- Fixed mark that sets a robot's waist to zero. A fitter drops an 8 mm pin through the turning flange above into this piece.
- Datum: the waist axis, and the flange's underside as z = 0.
- The pin comes down 139 mm from the axis.
- Seat: an upright flat on the iron base, 132 mm from the axis, about 36 mm wide, from z = −22 to z = −6. It has two M4 threads 22 mm apart at z = −12.
- At calibration the piece is shifted sideways to suit the pin, then fixed for good.
- A steel dog sweeps past at 149 mm from the axis and beyond.
- No load but the pin's touch. Workshop dust.
- 400 a year.

A small steel block does this, milled from flat bar and painted: 36 mm wide, 16 high and 14 deep. S235 is enough, because only a hand-held pin touches it.

The depth is set by the dog. The block's face stands 146 mm from the axis and its corners at √(146² + 18²) = 147 mm, which leaves 2 mm. Its top stays 2 mm under the flange.

The pin's slot runs through the full 16 mm height, in the middle of the depth, so its flanks keep the pin from leaning sideways. The two screw holes are 4.5 mm for M4, and that play gives about 0.25 mm of shift each way for calibration. Their heads sink into counterbores 5 mm deep, clear of the dog. Between each counterbore and the pin's slot 3 mm of steel remains.

In a round hole the pin might not go in. The screws let the block move sideways and up, but not toward the waist axis, and there the flange's hole and a round one here would have to agree within the pin's own play, about 0.02 mm. Ordinary milling of the flat and the block, with paint between them, can put the holes 0.1 mm or more apart. So the slot is 8 mm wide sideways, milled to H7 and plugged while the block is painted, but 9 mm long toward the axis. That takes up 0.5 mm each way, and leaves 2.5 mm of steel in front of the slot and behind it.

The model, in FreeCAD:

```python
"""Zero block. The origin lies in the face that meets the flat, in the middle of the block's lower edge, 132 mm from the waist axis and 18 mm under the flange.
x runs along the flat, y up, and z out from the axis. ZERO_LOW, ZERO_TOP and ZERO_SCREW_Z are heights over the floor, where the flange's underside is at 235."""

import FreeCAD as App
import Part
from FreeCAD import Vector

CLEARANCE = {3: 3.4, 4: 4.5, 5: 5.5, 6: 6.6, 8: 9, 10: 11, 12: 13.5, 14: 15.5}
COUNTERBORE = {3: 6.5, 4: 8, 5: 10, 6: 11, 8: 15, 10: 18, 12: 20, 14: 24}
ZERO_PIN = 8
Y, Z = Vector(0, 1, 0), Vector(0, 0, 1)

ZERO_HALF = 18
ZERO_DEPTH = 14
ZERO_LOW = 217
ZERO_TOP = 233
ZERO_SCREW_SPAN, ZERO_SCREW_Z = 22, 223
ZERO_SLOT = 9  # the pin's slot is this long toward the waist axis, and ZERO_PIN wide, to H7


def zero_slot_outline(y):
    """The slot from above, at height y."""
    r = ZERO_PIN / 2
    low, high = (ZERO_DEPTH - ZERO_SLOT) / 2 + r, (ZERO_DEPTH + ZERO_SLOT) / 2 - r
    a, b = Vector(-r, y, low), Vector(r, y, low)
    c, d = Vector(r, y, high), Vector(-r, y, high)
    edges = [
        Part.Arc(a, Vector(0, y, low - r), b).toShape(),
        Part.LineSegment(b, c).toShape(),
        Part.Arc(c, Vector(0, y, high + r), d).toShape(),
        Part.LineSegment(d, a).toShape(),
    ]
    return Part.Face(Part.Wire(edges))


height = ZERO_TOP - ZERO_LOW
block = Part.makeBox(2 * ZERO_HALF, height, ZERO_DEPTH, Vector(-ZERO_HALF, 0, 0))
corners = [e for e in block.Edges if e.BoundBox.ZLength > ZERO_DEPTH / 2]
block = block.makeFillet(1, corners)

block = block.cut(zero_slot_outline(-1).extrude(Y * (height + 2)))

size, head = 4, 5
for s in (-1, 1):
    x, y = s * ZERO_SCREW_SPAN / 2, ZERO_SCREW_Z - ZERO_LOW
    block = block.cut(Part.makeCylinder(CLEARANCE[size] / 2, ZERO_DEPTH + 2, Vector(x, y, -1), Z))
    block = block.cut(Part.makeCylinder(COUNTERBORE[size] / 2, head + 1, Vector(x, y, ZERO_DEPTH - head), Z))

result = block
Part.show(result)
```
